A slim hydraulic ram slides a stabiliser beam out of its sleeve. We need the piece that closes the ram's rear end, lets the oil in and ties the ram to the sleeve.

The ram's tube is 8 mm outside with a 6 mm bore. Its end is threaded M7 × 0.5 for 4.5 mm, and a taper then leads into the bore; the piston needs the bore free from 8.2 mm inwards. The sleeve's closed end is a plate 17 mm behind the tube's end, with a countersunk hole for an M2 screw on the ram's axis. A hose nipple, M3 with a 4.5 mm hexagon, joins from the side. Oil pressure is 4 MPa: the ram thrusts against the plate with 113 N and pulls away from it with 85 N. Quantity: 1,200 a year.

Everything here is round except the port, so it is turned from 303 stainless, which machines freely and stands wet use. One side is then milled, drilled and tapped.

The front end screws into the tube. Its O-ring groove lies beyond the thread, 6.9 mm in, so the seal works in the smooth 6 mm bore. The ring passes the thread's 6.5 mm core on its way. The spigot ends at 8.2 mm, where the piston's travel begins.

Behind the shoulder, 6.5 mm stays at the tube's 8 mm diameter. A flat 3 mm from the axis is 5.3 mm wide, enough for the nipple's hexagon to seat on. Its M3 port meets a 2 mm oil way along the axis.

From there a 5 mm tail runs back to the plate, 17 mm in all. It takes the 113 N thrust directly. An M2 thread in its end takes the 85 N pull, about 41 MPa in the screw.

CAD program (CadQuery, mm):

```python
"""Beam cap."""

import math
import cadquery as cq

X, Z = cq.Vector(1, 0, 0), cq.Vector(0, 0, 1)
PITCH = {1.6: 0.35, 2: 0.4, 2.5: 0.45, 3: 0.5, 4: 0.7}  # ISO metric coarse
POINT = 0.18  # height of a 140 degree drill point, in diameters
BEAM_REACH = 147.5  # from the sleeve's closed end to the beam's end
PLUG_L = 7
BEAM_ROD_OUT = 11.5
TUBE_D = 8
SLIM_BORE = 6
SLIM_STROKE = 89
HEAD_L = 12.8
HEAD_SOCKET = 3
SEAT_W = 5.3
PISTON_L, CAP_IN, CAP_M, CAP_SEAL = 5, 8.2, 7, 6.9
CAP_L = 6.5
GROOVE_W, GROOVE_DEPTH = 1.3, 0.825  # for O-rings of 1 mm cord
HEAD_FLOOR = HEAD_SOCKET - HEAD_L
PORT_L = 2.5


def hole(at, along, wall):
    """A round hole from its mouth; wall lists (diameter, depth) from there on."""
    plane = cq.Plane(origin=at, xDir=along.cross(cq.Vector(0, -1, 0)), normal=(0, -1, 0))
    points = [(0, 0), *((size / 2, deep) for size, deep in wall)]
    return cq.Workplane(plane).polyline(points).close().revolve(360, (0, 0), (0, 1))


def drill(at, along, d, depth):
    """A blind drilled hole."""
    return hole(at, along, [(d, 0), (d, depth), (0, depth + POINT * d)])


def tap(at, along, m, depth, under=2):
    """A blind tapped hole: thread to depth, the tap drill so many pitches further."""
    core, end = m - PITCH[m], depth + under * PITCH[m]
    return hole(at, along, [(m, 0), (m, depth), (core, depth), (core, end), (0, end + POINT * core)])


def port(at, along):
    """A blind M3 oil port."""
    return tap(at, along, 3, PORT_L + 0.75)


def seat_flat(d):
    """How far from the axis of a round lies the flat that the hose nipple seats on."""
    return round(math.sqrt(d**2 - SEAT_W**2) / 2, 1)


def tube_length(stroke):
    return stroke + PISTON_L + CAP_IN


def groove(r, middle):
    """The corners of an O-ring groove in a diameter 2 r, going along +z."""
    floor, a, b = r - GROOVE_DEPTH, middle - GROOVE_W / 2, middle + GROOVE_W / 2
    return [(r - 0.03, a), (floor, a), (floor, b), (r - 0.03, b)]


def cap_section(tail):
    """A cap's shoulder lies at z = 0; its thread and sealed spigot point to +z."""
    r, thread = SLIM_BORE / 2, CAP_M / 2
    return [
        *tail,
        (thread - 0.35, 0),
        (thread - 0.35, 0.9),
        (thread, 0.9),
        (thread, 3.7 - 0.3),
        (thread - 0.3, 3.7),
        (r - 0.03, 3.7),
        *groove(r, CAP_SEAL),
        (r - 0.03, CAP_IN - 0.25),
        (r - 0.03 - 0.25, CAP_IN),
        (0, CAP_IN),
    ]


CAP_PORT_FLAT = seat_flat(TUBE_D)


def cap_ways(cap, flat, depth):
    """The seat, port and oil way of a cap."""
    seat = (
        cq.Workplane("XY")
        .box(TUBE_D, 2 * TUBE_D, 2 * 3.25, centered=(False, True, True))
        .translate((flat, 0, -depth))
    )
    return (
        cap.cut(seat)
        .cut(port((flat, 0, -depth), -X))
        .cut(drill((0, 0, CAP_IN), -Z, 2, CAP_IN + depth))
    )


BEAM_RAM_Y = BEAM_REACH - PLUG_L - BEAM_ROD_OUT  # the head's face, from the sleeve's closed end
BEAM_CAP_L = BEAM_RAM_Y + HEAD_FLOOR - tube_length(SLIM_STROKE)

tail = [
    (0, -BEAM_CAP_L),
    (2.5 - 0.3, -BEAM_CAP_L),
    (2.5, -BEAM_CAP_L + 0.3),
    (2.5, -CAP_L),
    (TUBE_D / 2 - 0.3, -CAP_L),
    (TUBE_D / 2, -CAP_L + 0.3),
    (TUBE_D / 2, 0),
]
cap = cq.Workplane("XZ").polyline(cap_section(tail)).close().revolve(360, (0, 0), (0, 1))
cap = cap.cut(tap((0, 0, -BEAM_CAP_L), Z, 2, 4.7))
cap = cap_ways(cap, CAP_PORT_FLAT, CAP_L / 2)

result = cap
```
